The robot has a glowing heart on its chest, and I'd like you to design its lens.

Datum: the toy's upright centre line and the floor. The chest is a barrel of 33.5 mm outer radius with a 1.8 mm wall, made as two shells that close from left and right. Their heart-shaped opening is 30.3 mm wide and 23.3 mm high, centred at 84.7 mm, with the cleft at the top left open. A decorative frame lies on the outside of the shells and is bonded round the lens; its heart-shaped hole will be made 0.1 mm larger than the lens.

Behind it, 17.5 mm in front of the centre line, stands a board with three colour-changing LEDs. The board stays still while the chest turns 14 degrees each way, and the heart should sparkle throughout. Children will poke it and try to pull it out. 200,000 a year.

Poking fingers and the need for light point to polycarbonate, lightly tinted and injection moulded.

The lens is a hollow heart of 30 by 23 mm, and narrows slightly toward the front, so it has about 0.3 mm round it in the opening. Its front is bowed to a 45 mm radius and stands about 3.6 mm proud of the chest, which gives the frame a side to bond to. The front wall is 1.3 mm thick; the side walls run from about 1.1 mm on the heart's lower slopes to nearly 1.6 mm at its upper corners.

Small pyramids stand on the inside of the front, 2.5 mm apart and about 1 mm high. Their slopes break up the three lamps, so the heart sparkles wherever the chest has turned.

A wing on each side, 8 mm high and 1.2 mm thick, reaches 2 mm past the heart behind the shell wall. The lens is laid in before the shells close, and the wings then stop it from being pulled out. The frame outside stops it from being pushed in.

The model, in CadQuery:

```python
"""Chest lens."""

import math
import cadquery as cq

DRAFT = 1
WALL = 1.8  # the chest's shells
HEART_OUTLINE = [(0, 0.92), (0.2, 0.98), (0.48, 1), (0.8, 0.92), (1, 0.67), (0.88, 0.4), (0.48, 0.16), (0, 0)]  # shares of half width and height
WAIST_Z1 = 68
TORSO_R0, TORSO_R1, NECK_Z = 32.5, 33.8, 100
LENS_W = 30
LENS_H = 23
CHEST_Z = 84.7
CHEST_FRONT, CHEST_R, PRISM = -37, 45, 2.5
LENS_BACK, LENS_CORNER_R = WALL + 1.3, 0.65  # the lens ends this far inside the torso's skin; its inside corner


def heart(plane, width, height):
    half = [(width / 2 * u, height * (v - 0.5)) for u, v in HEART_OUTLINE]
    sides = [half, [(-u, v) for u, v in half[::-1]]]
    return cq.Wire.assembleEdges(
        [cq.Edge.makeSpline([plane.toWorldCoords(p) for p in side], parameters=list(range(len(side)))) for side in sides]
    )


def torso(inset=0):
    """The chest's barrel, with its radius less an inset."""
    return (
        cq.Workplane("XZ")
        .moveTo(0, WAIST_Z1 - 4)
        .lineTo(TORSO_R0 - 0.3 - inset, WAIST_Z1 - 4)
        .threePointArc((TORSO_R1 - 0.3 - inset, CHEST_Z), (TORSO_R1 - inset, NECK_Z + 13))
        .lineTo(0, NECK_Z + 13)
        .close()
        .revolve(360, (0, 0, 0), (0, 1, 0))
    )


def chest_barrel(inset):
    """The upright cylinder to which the fronts of frame and lens are bowed, with its radius less an inset."""
    return cq.Workplane("XY", origin=(0, CHEST_FRONT + CHEST_R, 60)).circle(CHEST_R - inset).extrude(50)


def chest_heart(width, height):
    """A heart along y that widens toward the back."""
    front = heart(cq.Plane.named("XZ", (0, -39, CHEST_Z)), width - 0.6, height - 0.6)
    back = heart(cq.Plane.named("XZ", (0, -24, CHEST_Z)), width, height)
    return cq.Workplane(obj=cq.Solid.makeLoft([front, back]))


def pyramid(size, height, y):
    """A square pyramid with its base at y and its tip toward +y."""
    s = size / 2
    base = [cq.Vector(u, y, v) for u, v in ((-s, -s), (s, -s), (s, s), (-s, s))]
    tip = cq.Vector(0, y + height, 0)
    outlines = [base] + [[base[i - 1], base[i], tip] for i in range(4)]
    sides = [cq.Face.makeFromWires(cq.Wire.makePolygon(points, close=True)) for points in outlines]
    return cq.Solid.makeSolid(cq.Shell.makeShell(sides))


room = (
    chest_heart(LENS_W - 2.6, LENS_H - 2.8)
    .intersect(chest_barrel(1.2))
    .faces("%CYLINDER")
    .edges()
    .fillet(LENS_CORNER_R)
)
inside = cq.Solid.extrudeLinear(heart(cq.Plane.XY(), LENS_W - 4.5, LENS_H - 4.7), [], cq.Vector(0, 0, 1))
prism = pyramid(PRISM - 0.1, 1.1, 1.1 - CHEST_R)
prisms = []
for column in range(10):
    for row in range(9):
        x, up = PRISM * (column - 4.5), PRISM * (row - 4)
        if inside.isInside(cq.Vector(x, up, 0.5)):
            turn = cq.Location((0, CHEST_FRONT + CHEST_R, CHEST_Z + up), (0, 0, 1), math.degrees(x / CHEST_R))
            prisms.append(prism.moved(turn))
room = room.cut(cq.Workplane().newObject(prisms))

# wings behind the shells
wings = (
    cq.Workplane("XZ", origin=(0, -20, CHEST_Z + 3))
    .rect(LENS_W + 4, 8)
    .extrude(12, taper=DRAFT)
    .intersect(torso(WALL + 0.1))
)

result = (
    wings
    .union(chest_heart(LENS_W, LENS_H).intersect(chest_barrel(-0.1)))
    .cut(room)
    .cut(torso(LENS_BACK))
)
```
